- Side flange of a reel of lights, and the rubbing face of its brake.
- Lamp tips on the wound string reach up to 82 from the axis and must not spill over.
- Neighbouring parts clear a radius of 92. The floor is 94 below the axis.
- Inner side: bolts to a drum 60 across with three M4 screws on a 21 radius. A 608 bearing (22 outside, inner ring 12.5) lies flush in the drum's end and must be kept in without its seal or inner ring being touched.
- Outer side: a felt ring, 56 bore and 80 outside, presses with up to 15 N and drags at up to 0.14 N m. A plate follows 2 mm away, so nothing may stand out.
- Yearly need: 10.

Lamps at 82 mm and a clearance of 92 mm leave a narrow band, and a 90 mm radius uses most of it. The loads are small, so the disc is 5 mm thick.

It is printed in PETG with the brake side on the bed. The bed gives that face an even finish for the felt, without a second operation.

The three M4 screws are countersunk from the brake side. Their countersinks reach 25.6 mm from the axis, inside the felt's 28 mm inner radius, so the felt never runs over them.

The 13 mm bore clears the bearing's inner ring. On the drum side a recess 19 mm across and 0.6 mm deep clears the seal, so the disc touches only the outer ring and keeps the bearing in its seat. The edges are chamfered 0.5 mm, so that wire doesn't snag.

The part in FreeCAD (millimetres):

```python
"""Far disc."""

import math
import FreeCAD as App
import Part
from FreeCAD import Vector

DOWN = Vector(0, 0, -1)
UP = Vector(0, 0, 1)


def sin(degrees):
    return math.sin(math.radians(degrees))


def cos(degrees):
    return math.cos(math.radians(degrees))


def ring_of(count, radius, z, start=0):
    return [Vector(radius * cos(start + 360 * k / count), radius * sin(start + 360 * k / count), z) for k in range(count)]


LEAD = 0.5  # lead-in chamfer
CLEAR = {2.2: 2.6, 3: 3.4, 4: 4.5, 5: 5.5, 6: 6.6, 8: 8.4}  # ISO 273 clearance holes
SUNK_HEAD = 2.24  # ISO 10642: head over thread
B608 = (8, 12.5, 22, 7)
DISC_D = 180
DISC_T = 5
DISC_BORE = 13
CORE_L = 83
REEL_W = CORE_L + 2 * DISC_T
REEL_SCREWS = ring_of(3, 21, REEL_W)


def holes(shape, places, d, depth, lead=0, way=UP):
    """Cut holes into the shape; way points out of the work."""
    inward = way * -1
    tools = []
    for place in places:
        tools.append(Part.makeCylinder(d / 2, depth, place, inward))
        if lead:
            tools.append(Part.makeCone(d / 2 + lead, d / 2, lead, place, inward))
    for tool in tools:
        shape = shape.cut(tool)
    return shape


def sink_depth(thread):
    return (SUNK_HEAD * thread + 0.2 - CLEAR[thread]) / 2


def countersunk(shape, places, thread, depth, way=UP):
    return holes(shape, places, CLEAR[thread], depth, sink_depth(thread), way)


def disc():
    blank = Part.makeCylinder(DISC_D / 2, DISC_T)
    blank = blank.makeChamfer(LEAD, [e for e in blank.Edges if isinstance(e.Curve, Part.Circle)])
    blank = holes(blank, [Vector(0, 0, DISC_T)], DISC_BORE, DISC_T)
    blank = holes(blank, [Vector(0, 0, DISC_T)], B608[2] - 3, 0.6)  # clears the bearing's shield
    return blank


far = countersunk(disc(), ring_of(3, REEL_SCREWS[0].x, 0), 4, DISC_T, DOWN)

result = far.removeSplitter()
Part.show(result)
```
